Inside a robot's wrist a short shaft takes the drive from a toothed belt to a pair of mitre gears. Measure everything along it from the point where the two gear axes cross.

- Mitre gear: module 1, 24 teeth, 8 mm bore from 9 to 30, M4 set screw at 25.
- Two ball bearings, 8 × 16 × 5, from 30 to 35 and from 50 to 55. Their outer rings are pressed in before the shaft goes in, and nothing else holds the shaft endwise.
- Pulley: 8 mm bore from 55 to 67.5, M3 set screw at 61.25.

Stay 8 mm or more from the crossing point, where the other gear turns. Peak torque is 1.3 N m, in both directions, at up to 4200 rpm. Both set screws must be reachable from the same side. We build 60 wrists a year.

Bearings already in place mean that the shaft must slide through both, and the gear and pulley go on from opposite ends. So it has one diameter from end to end, with no shoulders: 7.96, ground, which leaves 0.04 in the 8 mm bores. The bearings' inner rings are bonded on and hold it endwise.

The gear overhangs the first bearing. At 1.3 N m its teeth push with about 130 N, 22 mm from the bearing's middle: 2.9 N m, or 60 MPa in bending. That is modest for 42CrMo4 even with constant reversing.

The shaft runs from 12 to 67.5, flush with the pulley. Under each set screw is a flat about 0.5 deep, so the screws can't creep round and their burrs don't jam the bores. The flats run from 12 to 29 and from 56 to the end. Each stops 1 mm short of a bearing, which keeps a full round seat. Both face the same way.

CAD program (FreeCAD, mm):

```python
"""Cross shaft."""

import FreeCAD as App
import Part
from FreeCAD import Vector

SMALL_SHAFT = 8
FLAT = 0.5  # depth of the flats on shafts
SEAT_PLAY = 0.04
PULLEY_Z = 55
PULLEY_L = 12.5
MITRE_BACK = 30
MITRE_SHAFT = 12


def turned(profile):
    """Revolves a closed profile of (diameter, z) about z."""
    points = [Vector(d / 2, 0, z) for d, z in profile]
    half = Part.Face(Part.makePolygon(points + points[:1]))
    return half.revolve(Vector(0, 0, 0), Vector(0, 0, 1), 360)


def shaft_flat(d, zs):
    x = d / 2 - FLAT
    return Part.makeBox(d - x, d, zs[1] - zs[0], Vector(x, -d / 2, zs[0]))


CROSS_SHAFT_D = SMALL_SHAFT - SEAT_PLAY
CHAMFER = 0.5

start, end = MITRE_SHAFT, PULLEY_Z + PULLEY_L
shaft = turned([
    (0, start),
    (CROSS_SHAFT_D - 2 * CHAMFER, start),
    (CROSS_SHAFT_D, start + CHAMFER),
    (CROSS_SHAFT_D, end - CHAMFER),
    (CROSS_SHAFT_D - 2 * CHAMFER, end),
    (0, end),
])
shaft = shaft.cut(shaft_flat(SMALL_SHAFT, (start, MITRE_BACK - 1)))
shaft = shaft.cut(shaft_flat(SMALL_SHAFT, (PULLEY_Z + 1, end)))

result = shaft
Part.show(result)
```
